On a balancer's boom pivot, two double-row ball bearings, 25.4 mm wide with inner rings 37 mm across, sit flush in the ends of a 120 mm hub and turn about a fixed 25 mm pin. Something must keep the inner rings as far apart as the outer rings' shoulders, so that a sideways pull of 300 N on the arm passes from one bearing to the other without loading their balls against each other. The place is closed and greased for life, and the shop needs 60 a year.

The length is the whole job: 120 − 2 × 25.4 = 69.2 mm, the same as between the outer rings' shoulders. A longer sleeve would push the inner rings outward and preload the balls.

The sleeve is turned from free-cutting bar and faced to length. Its load is small, so nothing stronger is called for. The bore is 25.2 mm, which slides over the pin without guiding on it. The outside is 34 mm, so the ends bear on the inner rings and stay 1.5 mm inside their rims, clear of the seals. Chamfers of 0.5 mm keep burrs off the bearing faces.

CAD program (CadQuery, mm):

```python
"""Root sleeve. Between the inner rings of a hub's two bearings."""

import cadquery as cq

BREAK = 0.5
PLAY = 0.2
BOOM_BEARING_BORE = 25
BOOM_BEARING_WIDTH = 25.4
HEAD_GAP = 130
PIN_D = BOOM_BEARING_BORE
SPACER_D = 34
SHORT_SPACER = 5
ROOT_HUB_L = HEAD_GAP - 2 * SHORT_SPACER

length = ROOT_HUB_L - 2 * BOOM_BEARING_WIDTH

spacer = (
    cq.Workplane("XY")
    .circle(SPACER_D / 2)
    .circle((PIN_D + PLAY) / 2)
    .extrude(length)
    .faces("<Z or >Z")
    .edges()
    .chamfer(BREAK)
)

result = spacer
```
